Two of these go in each motor, one on each end of the stator's iron, so 6,000 a year. They keep the copper off the iron's end faces and guide it while a needle winds each tooth.

From the iron's end face and axis: outside 126 mm, bore 74 mm, twelve teeth 11 mm wide, wound between radius 40 and 53.5. Winding rises 8 mm above whatever lies on the iron. The slots have 3 mm mouths, and their 0.25 mm paper liners run through the part. Three 3 mm holes on a 117 mm circle, in line with teeth, can locate it. A 5 mm key ends 0.25 mm below the iron's face, at radius 60 to 65, and must not slide out.

One end passes through a 124.5 mm bore. At the other, a 123.4 mm carrier ring rests on the part, clear of the copper, and is clocked by three tabs 5.8 wide and 1.8 high. The rotor is 72.4 mm across. Expect 155 °C and a resin dip.

The shape is thin, detailed and insulating, at 155 °C. I mould it in PPS with 40 % glass, which stays stiff at that heat and stands the resin. The mould parts at the face on the iron.

A 2 mm floor repeats the slots, so each tooth has its own insulated end. At the inner end of every tooth a horn, 10 mm wide and 1.8 thick, rises 8 mm and holds the end turns out of the bore. The outer wall is 10.5 mm high. Floor and winding reach 10, so the carrier rests on the wall and clears the copper by 0.5 mm. Three notches, 6 wide and 2 deep, take its tabs.

The outside is 123.4 mm, which passes the 124.5 bore and still laps the key by 1.7 mm. Three 2.8 mm pegs clock the part in the iron's holes. The wall and the horns have 1° of draft, and the pegs 3°.

The model, in CadQuery:

```python
"""End insulator."""

import cadquery as cq
from math import cos, radians, sin, tan

mould_draft = 1
teeth = 12
stator_bore = 74
tooth_width, tooth_from, tooth_to = 11, 39.5, 54
slot_mouth, tip_r, slot_corner_r = 3, 38.6, 0.5
peg_circle, peg_hole, peg_length = 117, 3, 2.5
end_turn = 8
insulator_floor, insulator_height, insulator_d, insulator_bore, insulator_wall = 2, 10.5, 123.4, 75, 1.8
horn_width, notch_width, notch_depth = 10, 6, 2


def turned(point, angle):
    (x, y), a = point, radians(angle)
    return x * cos(a) - y * sin(a), x * sin(a) + y * cos(a)


half_pitch = 180 / teeth


def slot_corners():
    """A winding slot about +X, from inside the bore round to it again."""
    side = [(stator_bore / 2 - 2, slot_mouth / 2), (tip_r, slot_mouth / 2),
            turned((tooth_from, -tooth_width / 2), half_pitch), turned((tooth_to, -tooth_width / 2), half_pitch)]
    return [*[(x, -y) for x, y in side], (tooth_to / cos(radians(half_pitch)), 0), *reversed(side)]


def slot_outline():
    corners = slot_corners()
    return cq.Sketch().polygon([*corners, corners[0]]).vertices().fillet(slot_corner_r)


r, lean = insulator_d / 2, insulator_height * tan(radians(mould_draft))
insulator = (
    cq.Workplane("XZ")
    .polyline([(insulator_bore / 2, 0), (r, 0), (r - lean, insulator_height), (r - insulator_wall + lean, insulator_height),
               (r - insulator_wall, insulator_floor), (insulator_bore / 2, insulator_floor)])
    .close()
    .revolve(360, (0, 0), (0, 1))
)

slot = cq.Workplane("XY").placeSketch(slot_outline()).extrude(insulator_floor).val()
slots = cq.Workplane("XY").polarArray(0, half_pitch, 360, teeth).eachpoint(lambda loc: slot.moved(loc))
insulator = insulator.cut(slots)

# Horns keep the end turns out of the bore
horns = (
    cq.Workplane("XY", origin=(0, 0, insulator_floor))
    .polarArray(tooth_from - insulator_wall / 2, 0, 360, teeth)
    .rect(insulator_wall, horn_width)
    .extrude(end_turn, taper=mould_draft)
)
insulator = insulator.union(horns)

# Pegs clock it on the stack, notches clock the bus carrier
peg_r = peg_hole / 2 - 0.1
peg = cq.Solid.makeCone(peg_r, peg_r - peg_length * tan(radians(3 * mould_draft)), peg_length,
                        cq.Vector(0, 0, 0), cq.Vector(0, 0, -1))
pegs = cq.Workplane("XY").polarArray(peg_circle / 2, 0, 360, 3).eachpoint(lambda loc: peg.moved(loc))
notches = (
    cq.Workplane("XY", origin=(0, 0, insulator_height))
    .polarArray(r, 0, 360, 3)
    .rect(3 * insulator_wall, notch_width)
    .extrude(-notch_depth)
)
insulator = insulator.union(pegs).cut(notches)

result = insulator
```
